- Anchors six nylon strings on a classical guitar's flat 2.5 mm top and passes their vibration to it.
- Datum: the saddle's centre line, at the top's surface.
- The saddle is a round-ended strip, 82 x 2.45 and 7 high at its middle. Its crown must stand 13 above the top.
- Strings are 0.7 to 1.1 thick, at 12.4 pitch. Each is tied in a loop round its anchorage, and the knots bear on two hard strips, 86 x 2.4 x 1.
- They pull 400 N toward the neck, 13.5 above the top: a 5.4 N m twist.
- A stiffening plate under the top limits the footprint to 210 long, 7 in front of the datum and 28 behind.
- It must be light, and hold for years at 30 to 70% humidity.
- 5,000 a year.

Glue alone holds this piece, so the base is a full 200 x 32. Shear is 400 / 6,400 = 0.06 MPa, and the twist adds about 0.16 MPa of peel at the rear edge.

Rosewood resists splitting at the slot and holes. It is routed, drilled, and lacquered with the base masked. The saddle slot is 82.5 x 2.5 and 4 deep, with round ends for the cutter. The wall in front of it is 3.25 thick. It is loaded across the grain, by estimate at 1.3 MPa, and remains the place to test.

Behind a valley stands the tie block, 86 long and 9 high. Its 1.6 mm holes lie 5.6 above the base, so the strings climb at about 33° and press the saddle down. Two grooves take the hard strips. The wings are only 4 high at the crown and thin out toward every edge, which saves mass on the vibrating top.

The model, in CadQuery:

```python
"""Bridge. The origin is the middle of its base, 11.5 behind the saddle's centre line; Y points toward the neck, Z up."""

import cadquery as cq

SCALE = 650
NUT_Y = SCALE / 2
BRIDGE_Y, BRIDGE_L, BRIDGE_W, TIE_L = -339, 200, 32, 86
WING_H, WING_EDGE, WING_END, END_DROP = 4, 1.5, 9, 2.8
WING_CUT = WING_H + 0.1  # the curve of a wing's end starts just clear of its crown
BRIDGE_H, BRIDGE_ROUND, TIE_H, TIE_BEVEL, VALLEY_Z, VALLEY_W = 10, 1, 9, 1, 4.2, 3
TIE_HOLE_D, TIE_HOLE_Z = 1.6, 5.6
STRIP_W, STRIP_T, STRIP_Y = 2.5, 1, (-3.8, -10.5)
SETBACK = 2.5  # offsets the stretch of fretting
SADDLE_Y = -NUT_Y - SETBACK - BRIDGE_Y
SADDLE_T = 2.5
SADDLE_SLOT_L = 82.5
SADDLE_SLOT_H = 4
BRIDGE_PITCH = 12.4


def string_x(index, pitch):
    return (index - 2.5) * pitch


front, end = BRIDGE_W / 2, BRIDGE_L / 2

wings = (
    cq.Workplane("YZ")
    .moveTo(-front, WING_EDGE)
    .lineTo(-front, 0)
    .lineTo(front, 0)
    .lineTo(front, WING_EDGE)
    .threePointArc((0, WING_H), (-front, WING_EDGE))
    .close()
    .extrude(end, both=True)
)
wing_outline = (
    cq.Workplane("XZ")
    .moveTo(0, 0)
    .lineTo(0, WING_CUT)
    .lineTo(end - WING_END, WING_CUT)
    .tangentArcPoint((end, WING_CUT - END_DROP), relative=False)
    .lineTo(end, 0)
    .close()
    .extrude(front, both=True)
    .mirror("YZ", union=True)
)
tie_block = (
    cq.Workplane("YZ")
    .polyline([
        (-front, 0), (front, 0), (front, BRIDGE_H),
        (VALLEY_W + BRIDGE_H - VALLEY_Z, BRIDGE_H), (VALLEY_W, VALLEY_Z), (0, VALLEY_Z),
        (0, VALLEY_Z + VALLEY_W), (VALLEY_Z + VALLEY_W - TIE_H, TIE_H),
        (TIE_BEVEL - front, TIE_H), (-front, TIE_H - TIE_BEVEL),
    ])
    .close()
    .extrude(TIE_L / 2, both=True)
)
bridge = wings.intersect(wing_outline).union(tie_block)
bridge = bridge.edges(">Z").edges(">Y").fillet(BRIDGE_ROUND)

saddle_slot = (
    cq.Workplane("XY", origin=(0, SADDLE_Y, BRIDGE_H))
    .slot2D(SADDLE_SLOT_L, SADDLE_T)
    .extrude(-SADDLE_SLOT_H)
)
strips = (
    cq.Workplane("XY", origin=(0, 0, TIE_H - STRIP_T))
    .pushPoints([(0, y) for y in STRIP_Y])
    .box(TIE_L, STRIP_W, STRIP_T, centered=(True, True, False))
)
tie_holes = (
    cq.Workplane("XZ")
    .pushPoints([(string_x(i, BRIDGE_PITCH), TIE_HOLE_Z) for i in range(6)])
    .circle(TIE_HOLE_D / 2)
    .extrude(front)
)

result = bridge.cut(saddle_slot).cut(strips).cut(tie_holes)
```
